- Drives the belts on the left and right of a sliding door together, so that the door stays level.
- Positions are from the robot's middle.
- Bearings: two 688, bore 8, outer faces at ±166, where clips for a 6 mm groove hold the shaft.
- Pulleys: bore 8, pitch radius 9.55, M4 set screws. On one door the belts run at ±181 and the screws sit at ±173; on the other at ±189 and ±181. The outermost pulley ends at 193.5.
- Gearmotor: hollow output, bore 8, set screw at 89 on one side; 0.5 N m at most.
- Each belt pulls its pulley down with 60 N.
- The cap's walls stand at ±201.
- Two per robot, 4,000 a year, preferably alike.

Ground 303 bar at 7.99 mm slides through the 8 mm bores and needs no plating indoors. It is cut to 388 mm, so it ends just past the outermost pulley.

Twist would let the door skew. The far pulley sits 278 mm from the motor's screw and takes half the torque: 250 × 278 / (77,000 × 402) = 0.002 rad, or 0.02 mm at the belt. That is nothing.

The weakest place is the clip groove, 6 mm across, with the outer belt 23 mm beyond it. 60 × 23 / 21.2 gives 65 MPa, which 303 carries.

Grooves and 0.5 mm chamfers are turned in the collet. Then three flats, 0.5 deep, are milled in line for the set screws, so their burrs can't jam a pulley. The end flats are 24 long and cover both pulley positions, which makes one shaft fit either door.

CAD program (build123d, mm):

```python
"""Cross shaft."""

from build123d import *

SHAFT_D, SHAFT_HALF_L, SHAFT_FLAT, SHAFT_PLAY = 8, 194, 0.5, 0.01
BEARING_X = 160
BEARING_BLOCK = (12, 25, 33)
GEARBOX_X = 70
GEARBOX = (28, 58, 40)
LEAD_IN = 0.5
CUT = Mode.SUBTRACT


def about(middle, size):
    return (middle - size / 2, middle + size / 2)


def block(x, y, z, mode=Mode.ADD):
    with Locations((min(x), min(y), min(z))):
        Box(*(abs(b - a) for a, b in (x, y, z)), align=Align.MIN, mode=mode)


def turned(profile, axis=Axis.Z, mode=Mode.ADD):
    """Revolves corners (radius, height) about z, or (radius, x) about x."""
    with BuildSketch(Plane.XZ) as section:
        Polygon(*(p if axis == Axis.Z else p[::-1] for p in profile), align=None)
    revolve(section.sketch, axis, mode=mode)


OUTPUT_SCREW_X = GEARBOX[0] / 2 + 5
SHAFT_FLATS = [(-SHAFT_HALF_L, -170), about(GEARBOX_X + OUTPUT_SCREW_X, 12), (170, SHAFT_HALF_L)]
CLIP_X, CLIP_GROOVE = BEARING_X + BEARING_BLOCK[0] / 2, (6, 0.8)  # DIN 6799

r = (SHAFT_D - SHAFT_PLAY) / 2
half = [(r, CLIP_X), (CLIP_GROOVE[0] / 2, CLIP_X), (CLIP_GROOVE[0] / 2, CLIP_X + CLIP_GROOVE[1]), (r, CLIP_X + CLIP_GROOVE[1]),
        (r, SHAFT_HALF_L - LEAD_IN), (r - LEAD_IN, SHAFT_HALF_L), (0, SHAFT_HALF_L)]
with BuildPart() as shaft:
    turned([*half, *[(r, -x) for r, x in half[::-1]]], Axis.X)
    for span in SHAFT_FLATS:
        block(span, about(0, SHAFT_D), (SHAFT_D / 2 - SHAFT_FLAT, SHAFT_D), CUT)

result = shaft.part
```
